- Joins the two halves of a drone's hinge, and must come out again for service.
- Heights are from the link tubes' axis, up positive.
- It passes, from the top: a gear (upper face at 22 mm), two ball bearings with a spacer between them, and a sliding bush that ends at -30.9 mm. All have 8 mm bores, the spacer slightly more.
- It must also clamp gear, inner rings, spacer and bush together, so that they don't turn on it.
- One hinge half holds it at 13.5 and -27.5 mm; the bearings load it at 7.6 and -21.9 mm.
- Bending moment across the joint: 21 N m in a hard landing.
- Leads hang below -45 mm.
- Dry indoor air, six a year, and every gram counts.

The supports are 41 mm apart, so 21 N m gives 512 N at each, at most 5.9 mm from the nearest bearing. That bends the pin with 3.0 N m.

It is turned from 303 stainless, which cuts cleanly and needs no coating on a sliding fit. The shank is 7.98 mm for the 8 mm bores. A 4.8 mm hole, 45 mm deep from the top, saves weight, and the bending stress is still only about 70 MPa.

A 13 mm head bears on the gear. The lower end carries an M6 thread for a lock nut and a 1.6 mm washer, without which the nut's face would barely overlap the bush's 8 mm bore. The shank stops at -29.5 mm, inside the bush, so the nut presses on the stack and never on the pin's shoulder. At 2.5 N m it pulls about 2.1 kN, or 125 MPa in the 4.6 mm thread relief, which the hole doesn't reach. The tip is at -41 mm, clear of the leads.

A 5 mm hexagon in the head holds the pin while the nut is tightened.

The model, in OpenSCAD:

```openscad
// Hinge pin. A key in its head holds it while its nut, at 2.5 N m, clamps sector, inner rings, spacer and bush into one stack.

$fn = 96;
eps = 0.01;

LEAD_IN = 0.4;
PIN_D = 8;
PIN_PLAY = 0.02;
PIN_HEAD_D = 13;
PIN_HEAD = 5;
PIN_KEY = 5;
PIN_KEY_DEPTH = 3.5;
PIN_THREAD = 6;
PIN_RELIEF_D = 4.6;
PIN_RELIEF = 2;
PIN_TIP = -41;
PIN_CORE = [4.8, 45];
BEARING_FLANGE = 1.1;
BARREL_HALF = 16;
HINGE_Z = -7;
EAR = 5;
EAR_PLAY = 0.9;
STACK_HALF = BARREL_HALF + BEARING_FLANGE;
EAR_IN = STACK_HALF + EAR_PLAY;
FORK_TOP = HINGE_Z + EAR_IN + EAR;
FORK_BOTTOM = HINGE_Z - EAR_IN - EAR;
SECTOR_WIDTH = 6;

shoulder = FORK_BOTTOM + 0.5;
seat = FORK_TOP + SECTOR_WIDTH;
top = seat + PIN_HEAD;

// The pin's outside as (radius, z), from its threaded tip up to its head.
module pin_outline() {
    r = (PIN_D - PIN_PLAY) / 2;
    thread = PIN_THREAD / 2;
    relief = PIN_RELIEF_D / 2;
    head = PIN_HEAD_D / 2;
    polygon([
        [thread - 0.7, PIN_TIP],
        [thread, PIN_TIP + 0.7],
        [thread, shoulder - PIN_RELIEF],
        [relief, shoulder - PIN_RELIEF],
        [relief, shoulder],
        [r - LEAD_IN, shoulder],
        [r, shoulder + LEAD_IN],
        [r, seat],
        [head, seat],
        [head, top - LEAD_IN],
        [head - LEAD_IN, top],
        [0, top],
        [0, PIN_TIP]
    ]);
}

module pin() {
    difference() {
        rotate_extrude() pin_outline();
        translate([0, 0, top - PIN_KEY_DEPTH])
            cylinder(r = PIN_KEY / 2 / cos(30), h = PIN_KEY_DEPTH + eps, $fn = 6);
        translate([0, 0, top - PIN_CORE[1]])
            cylinder(d = PIN_CORE[0], h = PIN_CORE[1] + eps);
    }
}

pin();
```
